In a pen plotter, a small motor raises the pen by half a turn of this piece. It sits on the motor's 5 mm shaft, which has a flat 0.5 mm deep and stands 15 mm out of a plate.

Above the shaft lies a flat acetal bar that carries the pen slide. Its underside must move smoothly between 4 and 14 mm above the shaft's centre. Measured out from the plate, the bar covers 4 to 10 mm, and the pen slide's own plate begins at 10 mm.

The bar presses down with up to 2 N. The motor gives 0.06 N m. At each switch-on the piece runs gently against a fixed stop, which we will place to suit its edge. It works dry, several times a second, and may not slip on the shaft. One per machine, 2,000 a year.

A round disc with an off-centre bore gives the smooth rise and needs only turning and a drilling jig. The bar's mean height of 9 sets the radius, so the disc is 18 across. Half the 10 mm stroke sets the bore 5 off centre. Brass cuts cleanly and runs dry against acetal.

Torque is 2 N × 5 mm = 0.01 N m plus friction, well under the motor's 0.06.

The disc is 8.5 wide. Mounted 0.5 off the plate, it ends 1 short of the pen slide and overlaps the bar by 5. An M3 set screw bears on the shaft's flat. It enters through the thick side, where 11.5 of metal lies between bore and rim; the thin side has only 1.5. Its hole sits 2.8 from the end next to the plate, so the bar rides mostly on unbroken rim. The edges are chamfered 0.3.

The model, in build123d:

```python
"""Cam. A disc about the origin; the motor's shaft passes through it off centre."""

from build123d import *

SHAFT_D = 5
CAM_D = 18
CAM_THROW = 5
CAM_W = 8.5
CAM_SCREW = 2.8
CAM_CHAMFER = 0.3
LOW = (Align.CENTER, Align.CENTER, Align.MIN)

with BuildPart() as cam:
    Cylinder(CAM_D / 2, CAM_W, align=LOW)
    chamfer(cam.edges().filter_by(GeomType.CIRCLE), CAM_CHAMFER)
    with Locations((0, -CAM_THROW, CAM_W)):
        Hole(SHAFT_D / 2)
    with BuildSketch(Plane.XZ.offset(CAM_THROW)):  # M3 for the set screw
        with Locations((0, CAM_SCREW)):
            Circle(3 / 2)
    extrude(amount=-CAM_D, mode=Mode.SUBTRACT)

result = cam.part
```
